Needed: a frame for the felt filter in a robot vacuum's dust box. The felt, 1 mm thick and 48 x 110 mm, is bonded on top of it.

The frame rests on a kerb in the box. Count heights from the kerb's top edge. The kerb is 48 x 110 mm outside with a 1.2 mm wall. The box's floor inside it lies 2.7 mm down and is 1.3 mm thick. In its middle is a round outlet, 36 mm across. Under that comes the fan's roof, 6 mm below the kerb's edge, inside a foam ring of 39 mm inner diameter. The lid is 6 mm above the kerb.

The fan draws 2.1 l/s down through the felt, at up to 300 Pa. The filter must stay put when the box is tipped out, yet come out by hand for cleaning. Dirt may not pass round its edge. We make 200,000 a year.

Felt resists less the more of it is open, so the frame is thin: a 1 mm ABS plate with a 2.8 mm rim and four bars. The five panes leave about 40 cm², and the air passes at 2.1 l/s / 40 cm² = 0.5 m/s. The bars keep the felt from being sucked down.

A skirt 1.8 mm deep fits inside the kerb with 0.1 mm all round. It centres the frame and makes the way round the edge long for dust.

The outlet is the only hole to hold on to. Two legs, 4 mm wide and 0.95 mm thick at the root, go through it and hook 0.4 mm under its edge; pinched together from below, they let go. They end 0.6 mm above the fan's roof. At 4.1 mm they are short: the hooks' corners must come in 0.53 mm to pass the round edge, and on a stiff plate the legs would strain by 1.5 x 0.95 x 0.53 / 4.1² = 4.5 %. The thin bars they stand on twist and take a share, but repeated fitting must be tested.

The core that forms the top of each hook draws up through the pane. If the leg's outer face began 17.75 mm from the frame's middle, it would lean 0.08 mm inward on its way down and trap the core. So the top of that face and the bar's edge above it stand 0.15 mm further in, at 17.6 mm. The face then leans 0.07 mm outward over its 4.1 mm, a draft of 1°, and the core comes free.

CAD program (build123d, mm):

```python
"""Filter frame. Two legs snap through the box's outlet, so the filter stays in when the box is tipped out; pinched from below, they let go.

Heights here count from the floor that the robot stands on; the kerb's top edge is at KERB_Z.
"""

from build123d import *

DRAFT, RIB_DRAFT = 1, 0.8
RIB = 1.2
INLET_D = 36
FAN_TOP_Z = 33.7
BOX_STEP_Z = 35.7
FILTER_L = 48
FILTER_W = 110
FILTER_ROUND = 5
KERB_Z = 39.7
FILTER_T = 1
FILTER_RIM, FILTER_BAR, LEG_W, LEG_T, LEG_BARB = 2.8, 3, 4, 0.9, 0.4
LEG_Y = INLET_D / 2 - 0.25
LEG_INSET = 0.15  # sets back the top of a leg's outer face and the bar's edge above it, so that the core over the hook draws up
CUT, KEEP = Mode.SUBTRACT, Mode.INTERSECT


def tapered(outline, z0, z1, angle=DRAFT):
    """The outline at z0, extruded to z1 and narrowing by its draft."""
    with BuildPart() as prism:
        extrude(Plane.XY.offset(z0) * outline, amount=abs(z1 - z0), dir=(0, 0, z1 - z0))
        if angle:
            draft([f for f in prism.faces() if abs(f.normal_at().Z) < 0.5], Plane((0, 0, z0), z_dir=(0, 0, z1 - z0)), angle)
    return prism.part


def oblong(length, width, radius=0, at=(0, 0)):
    with BuildSketch() as outline, Locations(at):
        RectangleRounded(length, width, radius) if radius else Rectangle(length, width)
    return outline.sketch


def section(*corners):
    """An upright section through corners (r, z), or (r, z, radius) where the corner is rounded."""
    with BuildSketch(Plane.XZ) as outline:
        with BuildLine():
            Polyline([corner[:2] for corner in corners], close=True)
        make_face()
        for r, z, radius in (corner for corner in corners if len(corner) == 3):
            fillet(outline.vertices().sort_by_distance((r, z, 0))[0], radius)
    return outline.sketch


def filter_outline(grow=0):
    return oblong(FILTER_L + 2 * grow, FILTER_W + 2 * grow, FILTER_ROUND + grow)


def filter_panes():
    """The frame's five openings, as prisms; the bars next to the middle one carry the legs."""
    edges = [LEG_Y - FILTER_BAR, LEG_Y - LEG_INSET, (FILTER_W / 2 + LEG_Y - FILTER_RIM - RIB) / 2, (FILTER_W / 2 + LEG_Y - FILTER_RIM + RIB) / 2, FILTER_W / 2 - FILTER_RIM]
    edges = [-y for y in edges[::-1]] + edges
    return [tapered(oblong(FILTER_L - 2 * FILTER_RIM, end - start, 2.5, (0, (start + end) / 2)), KERB_Z, KERB_Z + FILTER_T, -DRAFT) for start, end in zip(edges[::2], edges[1::2])]


catch_z = BOX_STEP_Z - 0.1
with BuildPart() as frame:
    add(tapered(filter_outline(), KERB_Z, KERB_Z + FILTER_T))
    add(tapered(filter_outline(-0.1 - RIB), KERB_Z, KERB_Z - 1.8, 0))
    add(tapered(filter_outline(-0.1 - 2 * RIB), KERB_Z - 1.8, KERB_Z), mode=CUT)
    add(filter_panes(), mode=CUT)
    with BuildPart(mode=Mode.PRIVATE) as leg:
        tip = INLET_D / 2 + LEG_BARB
        extrude(section((LEG_Y - LEG_INSET, KERB_Z), (LEG_Y - LEG_T - 0.2, KERB_Z), (LEG_Y - LEG_T, catch_z - 1.3), (LEG_Y - 0.1, catch_z - 1.3), (tip, catch_z - 0.3), (tip, catch_z),
                        (LEG_Y - 0.08, catch_z)), amount=LEG_W, both=True)
        add(tapered(oblong(2 * INLET_D, LEG_W), KERB_Z, FAN_TOP_Z, RIB_DRAFT), mode=KEEP)
    with PolarLocations(0, 2, 90):
        add(leg.part)

result = frame.part
```
